A bought robot hand has to be hung on the last wrist drive, whose axis stands across the hand. The output face is the datum: 47 mm across, with a 22 mm recess 2.5 mm deep and four M3 threads on a 31.5 mm circle. The hand's flange has the same four M3 threads, 7 mm deep. Its face is 39 mm ahead of the drive's axis, and its centre lies 35 mm behind the output face, level with the middle of the drive. The drive's body is 48 mm across, with a 52 mm collar near the output. The hand carries 2 kg, and the wrist can load the joint with 11 N m. Production is 40 a year.

Two faces at a right angle, with a drive in the corner between them, call for an L. I mill it from 6061, with both legs 6 mm thick and 45 mm wide.

The first leg lies on the output, centred by a 2.2 mm spigot. The second runs down in front of the drive and ends in a 22.5 mm radius round the hand's centre. Its inner face is 33 mm ahead of the axis, 7 mm clear of the collar.

The hand's screws are sunk from that inner side. They go in first, on the bench, and then the whole hand goes onto the drive. At the upper pair of these holes about 35 mm of width is left, so 11 N m gives 11,000 / (35 × 6² / 6) = 52 MPa, far below yield. Holes of 16 and 18 mm open the middles of the two legs.

The part in build123d (millimetres):

```python
"""Hand bracket. On the output of the deviation drive; X runs toward the hand."""

import math
from dataclasses import dataclass
from functools import cache
from build123d import *

CLEAR = {2: 2.4, 2.5: 2.9, 3: 3.4, 4: 4.5, 5: 5.5, 6: 6.6, 8: 9.0}  # ISO 273, medium
SUNK_HEAD = 2.24  # ISO 10642, in diameters
TUBE_BEARINGS = {"MR117": (7, 11, 3), "679": (9, 14, 3), "6701": (12, 18, 4)}
BALL_BEARINGS = {"6801": (12, 21, 5), "6802": (15, 24, 5), "6803": (17, 26, 5), "6804": (20, 32, 7), "6805": (25, 37, 7)} | TUBE_BEARINGS
LEAD_IN = 0.4
SLIP = 0.06  # off the diameter of a pilot
PILOT = 2.2  # length of a spigot
RUN = 1.0  # between links that turn past each other


@dataclass(frozen=True)
class Drive:
    """One size of joint drive. Its axis is Z, its output face lies at z = 0, and depths count back from there."""

    name: str
    od: float  # housing
    flange: float  # thickness of the output flange
    recess: float  # pilot recess in the output face
    link: tuple  # screws in the output face: circle, thread, count
    rim: tuple  # radial screws in the flange and in the housing: thread, count
    pad: tuple  # two screws in the flat on the housing: thread, spacing
    bore: float  # output bearing
    race: float
    race_width: float
    gear_width: float  # room for the reducer: the long cup of a high-torque strain wave set, and 1 mm
    spline_d: float  # outside and width of the circular spline, or of the ring gear's flange
    spline: float
    cup: float  # flexspline or planet carrier
    gear: tuple  # screws through bearing and reducer: circle, thread, count, length
    boss: tuple  # screws from the flange into the reducer's output: circle, thread, count, length
    pins: tuple  # a spring pin between each two of those screws: circle, diameter, length
    bearing: str  # of the rotor
    tube_bearing: str  # in the cover
    stator: tuple  # outside, bore, stack
    cover: float
    board: float
    back: tuple  # cover screws: thread, length
    brake: float  # outside, or 0
    hub: str  # far-side bearing on the cover, or ""
    ratio: int
    rated: float
    peak: float
    grams: tuple  # stator, rotor, fixed gear, output gear, input gear, outer race, inner race, reducer case or planet

    planetary = property(lambda s: s.ratio == 20)
    flange_d = property(lambda s: (s.bore if s.planetary else s.od - 2) + 1)
    front = property(lambda s: s.flange + RUN)
    gear_at = property(lambda s: s.front + s.race_width)
    wall_at = property(lambda s: s.gear_at + s.gear_width)
    shaft = property(lambda s: BALL_BEARINGS[s.bearing][0])
    shaft_bore = property(lambda s: max(s.shaft - 4, s.tube + 0.5))
    seat = property(lambda s: BALL_BEARINGS[s.bearing][1])
    width = property(lambda s: BALL_BEARINGS[s.bearing][2])
    bearing_at = property(lambda s: s.wall_at + SEAL_WIDTH + SHOULDER)
    motor_at = property(lambda s: s.bearing_at + s.width)
    stack_at = property(lambda s: s.motor_at + 1 + END_TURNS)
    shield_at = property(lambda s: s.stack_at + s.stator[2] + END_TURNS + 2)
    cover_at = property(lambda s: s.shield_at + SHIELD)
    hub_end = property(lambda s: s.shield_at - SPIGOT + s.width + SHOULDER)
    disc_at = property(lambda s: s.cover_at + BRAKE_WIDTH + BRAKE_PLATE)
    encoder_at = property(lambda s: s.disc_at + LINING + AIR_GAP + BRAKE_PLATE if s.brake else s.hub_end + 1)
    encoder_bore = property(lambda s: s.shaft - (2 if s.brake else 1))
    board_at = property(lambda s: s.encoder_at + ENCODER_WIDTH + READ_GAP + sum(READER))
    post = property(lambda s: round(s.board_at - s.cover_at))
    floor_at = property(lambda s: s.board_at + BOARD + HEAT_PAD)
    length = property(lambda s: s.floor_at + (COVER_END + 0.5 * s.planetary if s.hub else COVER_WALL))
    collar = property(lambda s: s.od + (2 if s.planetary else 4))
    collar_flat = property(lambda s: s.od / 2 + (0.4 if s.planetary else 0.9))
    stop_at = property(lambda s: s.wall_at - 3 if s.planetary else s.front + COLLAR_WIDTH)
    rim_at = property(lambda s: s.front + RIM_SETBACK)
    pad_at = property(lambda s: (s.wall_at + s.motor_at) / 2)
    pad_r = property(lambda s: s.od / 2 - PAD_DEPTH)
    back_circle = property(lambda s: (s.od + s.stator[0]) / 2)
    boss_d = property(lambda s: s.pins[0] + s.pins[1] + 2)
    web = property(lambda s: s.race_width // 3)
    kind = property(lambda s: {32: "Small", 55: "Large", 80: "Heavy"}[s.board])
    socket = property(lambda s: SOCKETS[s.kind])
    lead = property(lambda s: 1.9 if s.od > 50 else 0.9)  # a phase wire in PTFE: 1.5 or 0.2 square millimetres
    lead_bore = property(lambda s: 3.2 if s.od > 50 else 2.2)
    band = property(lambda s: 4 if s.od > 50 else 3.5)  # width of an encoder ring
    encoder = property(lambda s: s.tail + 4 * s.band + 2)
    tail = property(lambda s: BALL_BEARINGS[s.tube_bearing][0])  # of the output tube
    tube = property(lambda s: s.tail + 1)
    tube_bore = property(lambda s: s.tube - 2 * TUBE_WALL)
    tube_end = property(lambda s: s.floor_at + BALL_BEARINGS[s.tube_bearing][2])
    cover_hole = property(lambda s: BALL_BEARINGS[s.tube_bearing][1] - 1.5)
    race_bore = property(lambda s: s.tube + (3 if s.od > 50 else 2))
    tube_seal = property(lambda s: (max(s.shaft - 1, s.tube + 4), 3))  # outside, width
    socket_at = property(lambda s: s.board_at - s.socket[2] / 2)
    wall_cutter = property(lambda s: 8 if s.od > 90 else 6)
    window_cutter = property(lambda s: 6 if s.kind == "Heavy" else 4)
    socket_y = property(lambda s: s.socket[1] / 2 + (1.0 if s.kind == "Large" else 0.3))  # the XT30 has a lug beside its body
    mouth = property(lambda s: round(math.sqrt((s.board / 2) ** 2 - (s.socket_y + s.socket[1] / 2) ** 2), 1))
    pole_x = property(lambda s: s.mouth - POLES[s.kind][1])


SEAL_WIDTH = 3.0
SHOULDER = 1.0
END_TURNS = 3.0
SHIELD = 2.0
SPIGOT = 1.0
TUBE_WALL = 1.0
BRAKE_WIDTH = 6.0
BRAKE_PLATE = 1.2
LINING = 1.4
AIR_GAP = 0.2
ENCODER_WIDTH = 4.0
READ_GAP = 0.5
READER = (2.5, 1.0, 1.0)
BOARD = 1.6
HEAT_PAD = 2.4
COVER_END = 3.0
COVER_WALL = 1.5
RIM_SETBACK = 9.0
PAD_DEPTH = 2.0
COLLAR_WIDTH = 3.0
SOCKETS = {"Small": (6.5, 12.0, 2.2, 14, 4.5), "Large": (9.0, 13.6, 5.2, 20, 6.3), "Heavy": (18.2, 20.0, 8.2, 22, 7.8)}  # length, width, height; the grip and the nose of its plug
POLES = {"Large": (1.9, 13.1, (4.4, -0.6)), "Heavy": (2.7, 16.35, (5.85, -1.35))}
D11 = Drive("11", 48, 6, 22, (31.5, 3, 4), (2.5, 6), (3, 10), 40, 29, 8, 15.5, 40, 5, 27, (35, 2, 8, 25), (15, 2.5, 4, 12), (16, 2, 12), "6801", "MR117", (38, 24, 8), 38, 32, (2.5, 10), 0, "", 100, 5, 11, (45, 15, 25, 17, 19, 31, 20, 14))
HAND_FLANGE = 39
WRIST_T = 6
SIDE = Plane.YZ
PLAN = Plane.XY
Z = (0, 0, 1)
BACK_X = (-1, 0, 0)
CUT = Mode.SUBTRACT


def polar(r, angle, x=0.0, y=0.0):
    return (x + r * math.cos(math.radians(angle)), y + r * math.sin(math.radians(angle)))


def spot(origin, out, x=None):
    """The place of a hole or screw: its Z points out of the work."""
    return Plane(origin, x_dir=x, z_dir=out).location


def bolt_circle(circle, count, z=0.0, out=1, start=None):
    """Places on a circle about Z that look up or down; the first lies half a pitch from X."""
    start = 180 / count if start is None else start
    return [spot((*polar(circle / 2, start + 360 * k / count), z), (0, 0, out), (1, 0, 0)) for k in range(count)]


def moved(frame, places):
    return [frame * p for p in places]


def chamfered(points):
    """An outline whose points (a, b, c) have a chamfer c."""
    out = []
    for before, p, after in zip(points[-1:] + points[:-1], points, points[1:] + points[:1]):
        for q in (before, after) if len(p) == 3 else (p,):
            share = p[2] / math.dist(p[:2], q[:2]) if len(p) == 3 else 0
            out.append((p[0] + (q[0] - p[0]) * share, p[1] + (q[1] - p[1]) * share))
    return out


def turned(points, at=Location(), mode=Mode.ADD):
    """Revolves the outline (diameter, z) or (diameter, z, chamfer) about Z of the place at."""
    plane = Plane(at * Plane.XZ.location)
    with BuildSketch(plane) as section:
        Polygon(*chamfered([(p[0] / 2, *p[1:]) for p in points]), align=None)
    revolve(section.sketch, Axis(at), mode=mode)


def ring(inside, outside, z0, z1, at=Location(), mode=Mode.ADD):
    turned([(inside, z0), (outside, z0), (outside, z1), (inside, z1)], at, mode)


def outline(points, radius=0.0):
    """A face through points (a, b) or (a, b, corner radius); the others take radius."""
    edges, corners = [], []
    for before, p, after in zip(points[-1:] + points[:-1], points, points[1:] + points[:1]):
        at, r = Vector(*p[:2]), p[2] if len(p) == 3 else radius
        u, v = (Vector(*before[:2]) - at).normalized(), (Vector(*after[:2]) - at).normalized()
        half = math.radians(u.get_angle(v)) / 2
        corners.append((at + u * (r / math.tan(half)), at + (u + v).normalized() * (r / math.sin(half) - r), at + v * (r / math.tan(half))) if r else (at,))
    for corner, following in zip(corners, corners[1:] + corners[:1]):
        if len(corner) == 3:
            edges.append(Edge.make_three_point_arc(*corner))
        if (corner[-1] - following[0]).length > 1e-6:
            edges.append(Edge.make_line(corner[-1], following[0]))
    face = Face(Wire(edges))
    return face if face.normal_at().Z > 0 else -face


def both_sides(points):
    """A half outline, and its mirror image about the second axis."""
    return points + [(-p[0], *p[1:]) for p in reversed(points) if p[0]]


def prism(faces, plane, start, end, mode=Mode.ADD):
    """Extrudes faces, drawn in the plane, from start to end along its normal."""
    with BuildSketch(plane.offset(start)) as sketch:
        add(faces)
    extrude(sketch.sketch, end - start, dir=plane.z_dir, mode=mode)


def pilot(s, at=Location()):
    """The spigot that enters a drive's output face."""
    turned([(0, 0), (s.recess - SLIP, 0), (s.recess - SLIP, -PILOT, LEAD_IN), (0, -PILOT)], at)


@cache
def cutter(*points):
    with BuildPart() as tool:
        turned([(0, points[0][1]), *points, (0, points[-1][1])])
    return tool.part


def bore_out(places, *points):
    with Locations(*places):
        add(cutter(*points), mode=CUT)


def countersink(places, thread, depth):
    top = SUNK_HEAD * thread
    bore_out(places, (top + 1, 0.5), (CLEAR[thread], (CLEAR[thread] - top) / 2), (CLEAR[thread], -depth))


def link_holes(s, z=0.0):
    return bolt_circle(s.link[0], s.link[2], z)


HAND_FACE = spot((HAND_FLANGE, 0, -D11.pad_at), BACK_X, Z)

r = D11.flange_d / 2 - 1
with BuildPart() as bracket:
    prism(outline([(-r, -r, r), (HAND_FLANGE, -r), (HAND_FLANGE, r), (-r, r, r)]), PLAN, 0, WRIST_T)
    prism(outline(both_sides([(r, 0), (r, -D11.pad_at - r, r)])), SIDE, HAND_FLANGE - WRIST_T, HAND_FLANGE)
    pilot(D11)
    ring(0, D11.recess - 6, -PILOT, WRIST_T, mode=CUT)
    ring(0, D11.recess - 4, 0, WRIST_T, HAND_FACE, CUT)
    countersink(link_holes(D11, WRIST_T), 3, WRIST_T + 1)
    countersink(moved(HAND_FACE, link_holes(D11, WRIST_T)), 3, WRIST_T + 1)

result = bracket.part
```
